Two side links make one suspension arm only if something ties them together. Design that tie; 1,600 a year.

Datum: the inner pivot axis, x along the arm, with the outer pivots at x = 70 mm.
- The links' inner faces are 52.4 mm apart. Each link has M3 clearance holes at x = 16 and 54, 3 mm off its centreline on the side away from the motor. M3 screws reach 6.4 mm past the face.
- A 36 mm motor lies level between the links. At full droop the arm slopes down 16 degrees outward, and the motor's axis is 6.5 mm above the inner pivots and 26 mm above the outer ones. It must not touch.
- Pivot heads 11.5 mm across stand inside the links at x = 0. Carrier sides reach in to x = 62.
- A jammed wheel puts 54 N up on one link's outer end and 54 N down on the other's.

The motor passes through the arm's own plane, so the tie has to be a U. I cut it from 6 mm 6061-T6 plate by laser, then face the two edges that meet the links and tap them M3.

It runs from x = 10 to 60, clear of the pivot heads and the carrier. The notch is 33 mm wide and ends at x = 45. There, at full droop, the plate's face is 19 mm below the motor's axis and the motor's radius is 18, so 1 mm remains. A notch ending at 40 would touch.

That leaves a bridge 15 mm wide. One link's 54 N on 70 mm twists it with 3.8 N m, about 27 MPa in a 15 × 6 section. Two screws 38 mm apart bring that moment in, at 100 N each. The holes at x = 16 run through into the notch; those at 54 stop at 7.5 mm, inside the bridge.

The model, in build123d:

```python
"""Arm plate. Ties an arm's two links together. x is measured from the inner pivot."""

from build123d import *

PROFILE = 20
POST_Y = 48  # from an axle to each of its two posts
LINK_L = 70
LINK_T = 5.6
PLAY = 0.2
BUSH_T = 1
SPACER_L = 5
LINK_OUT = POST_Y - PROFILE / 2 - SPACER_L - PLAY - BUSH_T  # faces, from the axle
LINK_IN = LINK_OUT - LINK_T
ARM_T, ARM_END, ARM_SCREW = 6, 10, 16  # arm plate: thickness; its ends and its screws from the pivots
NOTCH_W, NOTCH_END, ARM_TAP = 33, 45, 7.5  # room for the motor
UP = (Align.CENTER, Align.CENTER, Align.MIN)


def seat(at, axis, x=None):
    """The place whose z runs along axis."""
    return Location(Plane(origin=at, x_dir=x, z_dir=axis))


with BuildPart() as plate:
    with BuildSketch():
        with Locations((LINK_L / 2, 0)):
            Rectangle(LINK_L - 2 * ARM_END, 2 * LINK_IN)
        SlotOverall(2 * NOTCH_END, NOTCH_W, mode=Mode.SUBTRACT)
    extrude(amount=-ARM_T)
    for s in (1, -1):
        for x, deep in ((ARM_SCREW, LINK_IN), (LINK_L - ARM_SCREW, ARM_TAP)):
            with Locations(seat((x, s * LINK_IN, -ARM_T / 2), (0, -s, 0))):
                Cylinder(3 / 2, deep, align=UP, mode=Mode.SUBTRACT)  # M3

result = plate.part
```
